This plate closes a satellite's boom deployer and carries the post of the sail spool. Two a year. z = 0 is the plane of four post ends, x and y count from the main axis.

- Posts: 6 mm, at ±41, ±41, tapped M3.
- On the axis: an axle of 15.95 mm, up to z = 2.2; from above, the sail post's 15.95 mm spigot, 1.8 long. Its foot, 38 mm across, sits at z = 4.4, with four M3 threads on a 31 mm circle, from 22.5° every 90°, and a 3 mm dowel on the same circle at 67.5°.
- Four 4 mm pins need support up to z = 4.4, at radius 41.7, from 9.8° every 90°.
- A 70 mm spool turns below z = -0.8; its 24 mm bushing reaches 0.2. Swinging arms end at -3.2.
- Keep clear: 6 mm uprights at radius 43.8, from -5.8° every 90°; doors at ±48.4.
- Launch: 1.4 kN along z from the sail post, 250 N sideways from the axle.

Many seats must share one axis, so I mill the plate from 6061-T6, with all the underside seats in one set-up.

It reaches from z = -3 to 4.4, 7.4 mm thick, and rests on the post ends in holes 3 mm deep. Its underside keeps the arms in with 0.2 mm of play. A pocket 72 mm across and 3.6 deep takes the turning spool and leaves a 3.8 mm floor. One 16 mm bore centres axle and sail post. A 3 mm dowel hole fixes the post's place; it's reamed through plate and foot together, once the screws are tight.

The body is 78 mm across, 1.8 clear of the uprights. Lobes of 7 mm radius reach the posts, and lobes of 4 mm the pins, whose holes are 4.1.

Windows leave eight spokes, 6 mm wide. They're the weak spot. If only two worked for each post, 350 N × 37 mm on 29 mm³ would give 450 MPa, over the yield of about 275. The outer ring shares that load, but by how much needs a load test before flight.

The part in build123d (millimetres):

```python
"""Top plate. Here z = 0 is its underside, which is z = -3 in the brief."""

import math
from build123d import *

CLEARANCE = {2: 2.4, 2.5: 2.9, 3: 3.4}
SUNK_HEAD = 2.24  # ISO 10642: head diameter over thread diameter
PRESS = 0.02  # a dowel's hole is reamed this much under
BREAK = 0.3  # lead-in chamfer
BOOM_YAW = -33  # from the normal of a door
BOOM_LINE = 20  # from the main axis to the middle plane of a boom
SPOKES = 8
SPOKE_W = 6
SPOKE_ANGLE = 180 / SPOKES
WINDOW_CORNER = 2.5
CORNER = 41  # corner posts, from the axis along x and y
AXLE_D = 16
JOURNAL_D = 6
JOURNAL_SINK = 3
ROLLER_PIN = 4
ROLLER_BORE = ROLLER_PIN + 0.1
GUIDE_AT = 30.6  # along the boom
GUIDE_OFFSET = 8.35  # from that plane to the pin beside the boom
TOP_T = 7.4
TOP_D = 78
TOP_POCKET = (72, 3.6)
TOP_CORNER_R = 7
TOP_LOBE_R = 4
TOP_FILLET = 3
TOP_WINDOWS = (21, 33)
POST_FLANGE_PCD = 31
FOOT_DOWEL = (3, 8)
DOWN = (Align.CENTER, Align.CENTER, Align.MAX)
FOUR = range(4)


def polar(radius, angle, centre=(0, 0)):
    return centre[0] + radius * math.cos(math.radians(angle)), centre[1] + radius * math.sin(math.radians(angle))


def turned(point, angle, centre=(0, 0)):
    v = Vector(*point).rotate(Axis.Z, angle)
    return centre[0] + v.X, centre[1] + v.Y


def all_round(*points):
    """The points on each of the four sides."""
    return [turned(p, 90 * k) for k in FOUR for p in points]


def on_circle(pcd, start=0, count=4):
    return [polar(pcd / 2, start + 360 * k / count) for k in range(count)]


def above(z, points):
    return [Pos(*p, z) for p in points]


def below(z, points):
    return [Pos(*p, z) * Rot(180, 0, 0) for p in points]


def square_corners(half):
    return all_round((half, half))


GUIDE_PIN_AT = turned((GUIDE_AT, BOOM_LINE + GUIDE_OFFSET), BOOM_YAW)
FOOT_DOWEL_AT = polar(POST_FLANGE_PCD / 2, SPOKE_ANGLE + 45)


def plain_hole(d, depth):
    Cylinder(d / 2, depth, align=DOWN, mode=Mode.SUBTRACT)


def led_in_hole(d, depth):
    plain_hole(d, depth)
    Cone(d / 2, d / 2 + BREAK, BREAK, align=DOWN, mode=Mode.SUBTRACT)


def countersunk_hole(d, depth):
    plain_hole(CLEARANCE[d], depth)
    Cone(CLEARANCE[d] / 2, SUNK_HEAD * d / 2, (SUNK_HEAD * d - CLEARANCE[d]) / 2, align=DOWN, mode=Mode.SUBTRACT)


def spoke_windows(inner, outer):
    with BuildSketch() as windows:
        Circle(outer)
        Circle(inner, mode=Mode.SUBTRACT)
        with PolarLocations(outer / 2, SPOKES, SPOKE_ANGLE):
            Rectangle(outer + SPOKE_W, SPOKE_W, mode=Mode.SUBTRACT)
        fillet(windows.vertices(), WINDOW_CORNER)
    return windows.sketch


def top_plate_outline():
    with BuildSketch() as outline:
        Circle(TOP_D / 2)
        for centre, radius in ((CORNER, CORNER), TOP_CORNER_R), (GUIDE_PIN_AT, TOP_LOBE_R):
            for side in (0, 90):
                SlotCenterToCenter(2 * math.hypot(*centre), 2 * radius, rotation=side + math.degrees(math.atan2(centre[1], centre[0])))
        fillet([v for v in outline.vertices() if abs(math.hypot(v.X, v.Y) - TOP_D / 2) < 0.001 and v.Y], TOP_FILLET)
    return outline.sketch


with BuildPart() as plate:
    with BuildSketch():
        add(top_plate_outline())
        add(spoke_windows(*TOP_WINDOWS), mode=Mode.SUBTRACT)
    extrude(amount=TOP_T)
    with Locations(below(0, [(0, 0)])):
        plain_hole(*TOP_POCKET)
    with Locations(below(TOP_POCKET[1], on_circle(POST_FLANGE_PCD, SPOKE_ANGLE))):
        countersunk_hole(3, TOP_T)
    with Locations(below(TOP_POCKET[1], [(0, 0)])):
        led_in_hole(AXLE_D, TOP_T)
    with Locations(below(0, square_corners(CORNER))):
        led_in_hole(JOURNAL_D, JOURNAL_SINK)
    with Locations(above(TOP_T, square_corners(CORNER))):
        countersunk_hole(3, TOP_T)
    with Locations(below(0, all_round(GUIDE_PIN_AT))):
        led_in_hole(ROLLER_BORE, TOP_T)
    with Locations(above(TOP_T, [FOOT_DOWEL_AT])):
        plain_hole(FOOT_DOWEL[0] - PRESS, TOP_T)

result = plate.part
```
